Near the weld, a laser head has to be slim enough to reach into corners. This part narrows the head down to its replaceable copper tip. Heights are from the weld end of the tip, up the beam.

- Tip: shoulder at 11, 9.5 mm across, with an M7 x 0.75 stud, 7 long, pointing up.
- Tube above: 19 mm outside, with an M14 x 1 internal thread, full for 10.5 mm. Its end face is at 53, and a 1 mm shim ring, 14 x 20, lies beneath it.
- Beam, including its swing: about 5 mm across at a height of 61, and 3.2 mm at the tip.
- Argon flows down inside at 0.3 bar.
- Radiant heat and spatter. Tips are changed often, by hand.
- Quantity: 400 a year.

Two threaded joints and a taper make this a plain turning job. I use 303 stainless, which resists heat and rust and cuts clean threads for the frequent tip changes.

The outside starts at the tip's 9.5 mm and widens to 19 mm over 33 mm of height, about 8° a side. An 8 mm cylinder follows, to grip when unscrewing. The shoulder at 52 leaves exactly the shim's thickness below the tube.

Above it stands an M14 x 1 stud, 9 mm long, with a relief at its foot so that the shim is clamped flat.

The bore is 6.25 mm, the core size of the tip's thread, so one drill serves for both. It clears the beam's 5 mm at the top. The M7 thread runs about 8 mm deep, so the tip's 7 mm stud stops on its shoulder.

Around that thread the wall is only 1.25 mm. The taper thickens it quickly.

CAD program (CadQuery, mm):

```python
"""Nozzle cone."""

import cadquery as cq

TUBE_D = 19
TUBE_CONE_Z = 44
TUBE_THREAD = (14, 1, 9)
TUBE_SEAM_Z = 52
TIP, TIP_THREAD = (5.5, 9.5, 11, 4), (7, 0.75, 7)  # at the point, at the root, long, bore; it passes a beam of 1.2 that swings 2


def stud(thread, start):
    """A male thread that rises from a shoulder at start, with its relief."""
    d, pitch, length = thread
    root = d / 2 - 0.7 * pitch
    return [(root, start), (root, start + 2 * pitch), (d / 2, start + 2 * pitch), (d / 2, start + length - 0.7 * pitch), (root, start + length)]


def socket(thread, start):
    """A female thread that runs up from start, then its core hole."""
    d, pitch, length = thread
    return [(d / 2, start), (d / 2, start + length + 1.5 * pitch), ((d - pitch) / 2, start + length + 1.5 * pitch), ((d - pitch) / 2, start + length + 4 * pitch)]


outside = [(TIP[1] / 2, TIP[2]), (TUBE_D / 2, TUBE_CONE_Z), (TUBE_D / 2, TUBE_SEAM_Z), *stud(TUBE_THREAD, TUBE_SEAM_Z)]
bore = [*socket(TIP_THREAD, TIP[2])[:3], ((TIP_THREAD[0] - TIP_THREAD[1]) / 2, TUBE_SEAM_Z + TUBE_THREAD[2])]

result = (
    cq.Workplane("XZ")
    .polyline([*outside, *bore[::-1]])
    .close()
    .revolve(360, (0, 0), (0, 1))
)
```
